This plate closes one side of a cable window in a robot's cast base and carries the two sockets for the control cabinet. Measure from the window's centre, u across, to the left as seen from outside, and v up; the window is 208 wide and 52 high.

- Base: M5 threads at u −109 and +1, v ±34. There is room from u −118 to +8.5 and v ±43; a separate hatch starts at u +9.
- Sockets: centres at u −76 and −20, v 0. Bodies Ø40, flanges 50 square, each with four M4 screws on a 40 mm square, put in from outside, with no loose nuts behind.
- Inside, a steel tongue 16 wide and 6 thick butts against the plate at u −48, v −9 to −15. It holds the cable harness and must never come loose.

Someone will tug a cabinet cable with 300 N. Indoor hall, oil mist. 300 a year.

The M4 screws have no nuts, so the plate itself must hold their threads. At 4 mm thick it gives 4 / 0.7 = 5.7 turns, enough for a socket flange. The tongue has to stay for good, so I weld it, and that calls for mild steel: S235, laser-cut, with the M4 holes tapped after welding.

The outline is 124 × 82 with R4 corners, from u −116 to +8, which leaves 1 mm to the hatch. The socket openings are Ø40.5. Between them 15.5 mm of steel is left at the narrowest, but at the tongue's height the gap has widened to nearly 20, so a 16 mm tongue lands on solid plate.

Four 5.5 mm holes take the M5 screws, 7 mm in from the edges. A straight 300 N tug at either socket puts at most about 120 N on one screw, so the plate needs no more of them and no bent edge.

CAD program (CadQuery, mm):

```python
"""Connector plate. The origin is the window's centre, on the plate's inner face; x is u, y points down, against v, and z points outward."""

import cadquery as cq

CLEAR = {3: 3.4, 4: 4.5, 5: 5.5, 6: 6.6, 8: 9, 10: 11, 12: 13.5}

PLATE_T = 4
PLATE_H = 82
PLATE_SPAN, PLATE_EDGE = (-116, 8), 7  # the hatch beside this plate comes off by itself, while the plate and its sockets stay on
PLATE_SCREWS = [(u, way * (PLATE_H / 2 - PLATE_EDGE)) for u in (PLATE_SPAN[0] + PLATE_EDGE, PLATE_SPAN[1] - PLATE_EDGE) for way in (-1, 1)]
SOCKETS_U = (-76, -20)
SOCKET_BODY = 40
SOCKET_PITCH = 40
SOCKET_SCREWS = [(u * SOCKET_PITCH / 2, v * SOCKET_PITCH / 2) for u in (-1, 1) for v in (-1, 1)]
SOCKET_THREADS = [(centre + u, v) for centre in SOCKETS_U for u, v in SOCKET_SCREWS]

plate = (
    cq.Workplane("XY", origin=(sum(PLATE_SPAN) / 2, 0, 0))
    .box(PLATE_SPAN[1] - PLATE_SPAN[0], PLATE_H, PLATE_T, centered=(True, True, False))
    .edges("|Z")
    .fillet(4)
    .faces(">Z")
    .workplane(origin=(0, 0, 0))
    .pushPoints([(u, 0) for u in SOCKETS_U])
    .hole(SOCKET_BODY + 0.5)
    .pushPoints(PLATE_SCREWS)
    .hole(CLEAR[5])
    .pushPoints(SOCKET_THREADS)
    .hole(4)
)

result = plate
```
